Three motor leads, each 2.4 mm thick and lying in a row at 3.2 mm pitch, leave an oil-filled underwater motor through its 4 mm aluminium cap. Their hole is 11 mm across on the oil side and narrows at 4° a side toward the outside. We need the piece that closes the hole round the leads. Epoxy is poured onto it from outside and must grip at least 1.5 mm of the hole's wall, so the piece has to hold liquid resin until it cures. In service it sees warm oil at up to 0.3 bar from inside. On the oil side a wall stands 6.6 mm from the hole's centre. The leads are drawn through it by hand, and it is pushed in without tools. Plan for 20,000 a year.

Oil on one side and wet resin on the other call for a soft plug, so I press it from nitrile rubber, which stands warm oil. It goes in from the oil side and has the hole's own 4° taper, 0.25 mm larger all round. The pressure then drives it tighter: 0.3 bar on the 11 mm hole is about 3 N.

The plug fills 2 mm of the 4 mm hole and leaves the other 2 mm for the epoxy to grip. A flange 12.8 mm across and 2 mm thick stops it against the cap, and at 6.4 mm radius it just clears the wall beside it.

The three holes are 2.3 mm wide, 0.1 under the leads, so they close on the insulation yet let the leads be drawn through. That leaves 0.9 mm of rubber between them. The mould parts at the flange.

CAD program (build123d, mm):

```python
"""Lead grommet. Shuts the cap's hole round the three leads, and is the floor that the epoxy is poured on. Drawn unsqueezed."""

from math import radians, tan
from build123d import *

DRAFT = 1
LEAD_D = 2.4
LEAD_PITCH = 3.2
LEAD_HOLE, LEAD_TAPER, GROMMET_H = 11, 4, 2


def post(d, z0, z1, at=(0, 0), draft=DRAFT):
    """A round of diameter d at z0, narrowing toward z1; a negative draft widens it."""
    h, plane = abs(z1 - z0), Plane((*at, z0), x_dir=(1, 0, 0), z_dir=(0, 0, z1 - z0))
    return Solid.make_cone(d / 2, d / 2 - h * tan(radians(draft)), h, plane) if draft else Solid.make_cylinder(d / 2, h, plane)


def hole(d, z0, z1, at=(0, 0)):
    return post(d, z0, z1, at, 0)


def lead_hole(z0, z1, grow=0):
    """It widens toward the oil, whose pressure seats the grommet."""
    return post(LEAD_HOLE + 2 * (grow - z0 * tan(radians(LEAD_TAPER))), z0, z1, draft=LEAD_TAPER)


with BuildPart() as part:
    add([lead_hole(0, GROMMET_H, 0.25), post(LEAD_HOLE + 1.8, 0, -GROMMET_H)])
    add([hole(LEAD_D - 0.1, -GROMMET_H, GROMMET_H, (0, k * LEAD_PITCH)) for k in (-1, 0, 1)], mode=Mode.SUBTRACT)

result = part.part
```
